Design the outer cover of a robot mower's drive wheel. It hides the wheel's screw and keeps grass out, and must come off with a screwdriver when the wheel is serviced.

Datum: the wheel's axis, and the plane of the cover's seat.

- Seat: nine ribs in that plane, from radius 81 mm outward.
- Round it the tyre forms a lip, 175.8 mm in bore and 3 mm high.
- Three hooks, 120° apart and about 8 mm wide, face outward. Their noses reach radius 45.4 mm, with undersides 4 mm below the seat and tips 0.5 mm below it. Under the noses the hooks step back to radius 44.7 mm.
- Inward room: the wheel's web lies 15 mm below the seat, and the head of its screw ends 10 mm below it.
- Outward room: 7 mm beyond the seat, where the mower's width of 400 mm ends.
- Sun, rain, hose water, and scrapes along walls and kerbs.
- Two per mower, 40,000 a year, the same on both sides.

The cover is always in the sun, so it is moulded in ASA, with a wall of about 2.2 mm.

Its 175 mm rim drops inside the tyre's lip with 0.4 mm of play and rests on the nine ribs. The face stands only 7 mm beyond the seat. A flat disc this wide would drum and warp, so the face is dished by 4.5 mm, and three raised spokes cross the dish and stiffen it.

A ring on the back carries the snap. Its bead, at radius 44.9 mm, passes the hooks and catches 0.5 mm behind their noses. Being a full ring, it catches at any angle. The bead's holding side slopes at 45°, so a firm pull releases it without breaking anything, and it can strip off the mould's core. A notch in the rim, 10 mm wide and 4 mm deep, takes the screwdriver. It lies opposite a spoke.

The model, in build123d:

```python
"""Wheel cover. The wheel's axis is z, which points outward; the seat lies at z = 41."""

import math
from build123d import *

CAP_R, CAP_FACE, CAP_SEAT = 87.5, 48, 41
SPOKE_W, SPOKE_IN, DISH_IN, DISH_OUT, DISH_DEPTH = 28, 28, 56, 76, 4.5
HOOK_R = 45
HOOK_Z = 37


def rect(x0, x1, y0, y1, r=0):
    return ((x0, y0, r), (x1, y0, r), (x1, y1, r), (x0, y1, r))


def outline(corners, z=0, inset=0):
    """The wire through corners (x, y, radius), anticlockwise, at height z and moved in by inset."""
    points, turns = [Vector(x, y, z) for x, y, _ in corners], []
    for k, (point, (_, _, r)) in enumerate(zip(points, corners)):
        a, b = (point - points[k - 1]).normalized(), (points[(k + 1) % len(points)] - point).normalized()
        left, bend = Vector(-a.Y - b.Y, a.X + b.X, 0), math.atan2(a.cross(b).Z, a.dot(b))
        point = point + left * (inset / (1 + a.dot(b)))
        r = r and max(r - math.copysign(1, bend) * inset, 0.3)
        run, rise = r * abs(math.tan(bend / 2)), r * (1 / math.cos(bend / 2) - 1)
        turns.append((point - a * run, point + (b - a).normalized() * rise, point + b * run, r))
    edges = []
    for k, (start, middle, end, r) in enumerate(turns):
        edges += [Edge.make_three_point_arc(start, middle, end)] if r else []
        edges.append(Edge.make_line(end, turns[(k + 1) % len(turns)][0]))
    return Wire(edges)


def block(corners, *levels, on=Plane.XY):
    """An outline drawn through levels: heights, or (height, inset) where it has draft."""
    levels = [level if isinstance(level, tuple) else (level, 0) for level in levels]
    return on.location * Solid.make_loft([outline(corners, z, inset) for z, inset in levels], ruled=True)


def turned(*profile):
    """A profile of (r, z) turned about z."""
    return Solid.revolve(Face(Wire.make_polygon([(r, 0, z) for r, z in profile])), 360, Axis.Z)


def cap_form(inset=0):
    """The wheel cover: a rounded rim, and a dished ring that three raised spokes cross."""
    face, r = CAP_FACE - inset, CAP_R - inset
    rim = [(r, CAP_SEAT - inset), (r - 0.07, CAP_SEAT + 3.2 - 0.4 * inset), (r - 1.6 + 0.3 * inset, face - 1.8 + 0.2 * inset), (CAP_R - 5 - 0.2 * inset, face - 0.4), (CAP_R - 8.5, face)]
    dish = [(DISH_OUT + 1 + 0.4 * inset, face - 0.1), (DISH_OUT - 4 + 0.4 * inset, face - DISH_DEPTH), (DISH_OUT - 9, face - DISH_DEPTH + 0.4), (DISH_IN, face - 1.7), (SPOKE_IN - 6, face - 0.9), (0, face - 0.7)]
    spoke = block(((SPOKE_IN, -SPOKE_W / 2, 11), (CAP_R - 8, -SPOKE_W / 2, 0), (CAP_R - 8, SPOKE_W / 2, 0), (SPOKE_IN, SPOKE_W / 2, 11)), (CAP_SEAT + 1 - inset, inset - 0.6), (face - 0.3, inset + 0.6))
    return turned((0, CAP_SEAT - inset), *rim, *dish).fuse(*(Rot(0, 0, 120 * k) * spoke for k in range(3)))


def pry_notch():
    """In the rim at -x, opposite the spoke along +x; it takes a screwdriver"""
    return block(rect(-CAP_R - 6, 4 - CAP_R, -5, 5, 1.5), CAP_SEAT - 1, (CAP_FACE + 1, -0.3))


with BuildPart() as cover:
    add(cap_form())
    add([cap_form(2.2), pry_notch()], mode=Mode.SUBTRACT)
    top = CAP_FACE - 2  # the ring whose bead the wheel's hooks catch; its back slopes, so that it can be prised off
    add(turned((HOOK_R + 2.3, top), (HOOK_R + 2.1, HOOK_Z - 2.5), (HOOK_R + 0.6, HOOK_Z - 2.5), (HOOK_R - 0.1, HOOK_Z - 0.9), (HOOK_R - 0.1, HOOK_Z - 0.55), (HOOK_R + 0.45, HOOK_Z), (HOOK_R + 0.55, top)))

result = cover.part
```
